Two of these connect the ends of a toy's row of AA cells to its leads, so we need 200,000 a year. Datum: the cell's axis at the back wall of the contact's slot; mm.

The plastic slot is open from below, 11 wide and 0.55 deep, and ends 6 above the axis. From there an opening 3.6 wide leads on up to the top of the battery bay, 8.7 above the axis, where a 26 AWG lead is soldered on. That top ends 1.4 behind the slot's back wall, and past it the space is free. In one place the contact meets a cell's plus pole, 5.1 across, which stops 1.3 from the slot's back wall. In the other it carries a soldered coil spring, 5 outside and 4 inside, for the minus end.

Current is 0.8 A running and 2.2 A with the motors blocked. Cells are changed often and sometimes leak a little. The contact must not slide back out.

One shape can serve both ends if its middle suits a pole and a spring. I press a dimple 0.9 mm high into a 0.4 mm plate. Together they bridge the 1.3 mm to the plus pole, and the dimple's 3.8 mm foot centres the spring inside its 4 mm bore.

Stamped mild steel strip is cheap at this number and solders well once nickel plated, and the plating also resists a leaking cell.

The plate is 10.6 × 12 mm and slides up the slot from below. A tag 3.2 mm wide passes through the opening and is bent over on top of the bay. That one bend locks the contact in and gives the lead its solder place, with a 1.5 mm hole for the wire. The tag's section is 3.2 × 0.4 = 1.3 mm², so even 2.2 A is only 1.7 A/mm².

CAD program (CadQuery, mm):

```python
"""End contact, drawn as fitted. The origin is the brief's datum; y points up, and z toward the cell.

It is stamped with its tag straight, as bent = False draws it.
"""

from math import pi

import cadquery as cq

THIN = 1.4  # inner housings
PLAY = 0.2  # on each side of the plate in its slot
CELL_Z = 15.2
PACK_ROOF = 22.5
PACK_TOP = PACK_ROOF + THIN
CONTACT_T, CONTACT_H, CONTACT_W, DIMPLE_D, DIMPLE_H = 0.4, 12, 11, 2, 0.9
TAG_W, TAG_L, TAG_HOLE_D, TAG_HOLE_AT = 3.2, 4, 1.5, 2.4  # bent over on top of the bay
TAG_BEND = PACK_TOP - CELL_Z


def pillar(d0, d1, z0, z1):
    """A cone along z, d0 across at z0 and d1 across at z1."""
    return (
        cq.Workplane("XZ")
        .polyline([(0, z0), (d0 / 2, z0), (d1 / 2, z1), (0, z1)])
        .close()
        .revolve(360, (0, 0, 0), (0, 1, 0))
    )


def on_flat_tag(distance):
    """Where a point that far past the bend lies before bending."""
    return TAG_BEND + pi / 4 * CONTACT_T + distance


bent = True

plate = (
    cq.Workplane("XY")
    .rect(CONTACT_W - 2 * PLAY, CONTACT_H)
    .extrude(CONTACT_T)
    .edges("|Z")
    .fillet(0.8)
)

if bent:
    tag = (
        cq.Workplane("YZ")
        .moveTo(0, 0)
        .lineTo(TAG_BEND, 0)
        .lineTo(TAG_BEND, -TAG_L)
        .lineTo(TAG_BEND + CONTACT_T, -TAG_L)
        .lineTo(TAG_BEND + CONTACT_T, 0)
        .tangentArcPoint((TAG_BEND, CONTACT_T), relative=False)
        .lineTo(0, CONTACT_T)
        .close()
        .extrude(TAG_W / 2, both=True)
        .edges("|Y and <Z")
        .fillet(1)
    )
    hole = (
        cq.Workplane("XZ", origin=(0, TAG_BEND + CONTACT_T, -TAG_HOLE_AT))
        .circle(TAG_HOLE_D / 2)
        .extrude(CONTACT_T)
    )
else:
    end = on_flat_tag(TAG_L)
    tag = (
        cq.Workplane("XY")
        .moveTo(0, end / 2)
        .rect(TAG_W, end)
        .extrude(CONTACT_T)
        .edges("|Z and >Y")
        .fillet(1)
    )
    hole = (
        cq.Workplane("XY", origin=(0, on_flat_tag(TAG_HOLE_AT), 0))
        .circle(TAG_HOLE_D / 2)
        .extrude(CONTACT_T)
    )

result = (
    plate.union(tag.cut(hole))
    .union(pillar(DIMPLE_D + 2 * DIMPLE_H, DIMPLE_D, CONTACT_T, CONTACT_T + DIMPLE_H))
    .cut(pillar(DIMPLE_D + 2 * DIMPLE_H, DIMPLE_D, 0, DIMPLE_H))
)
```
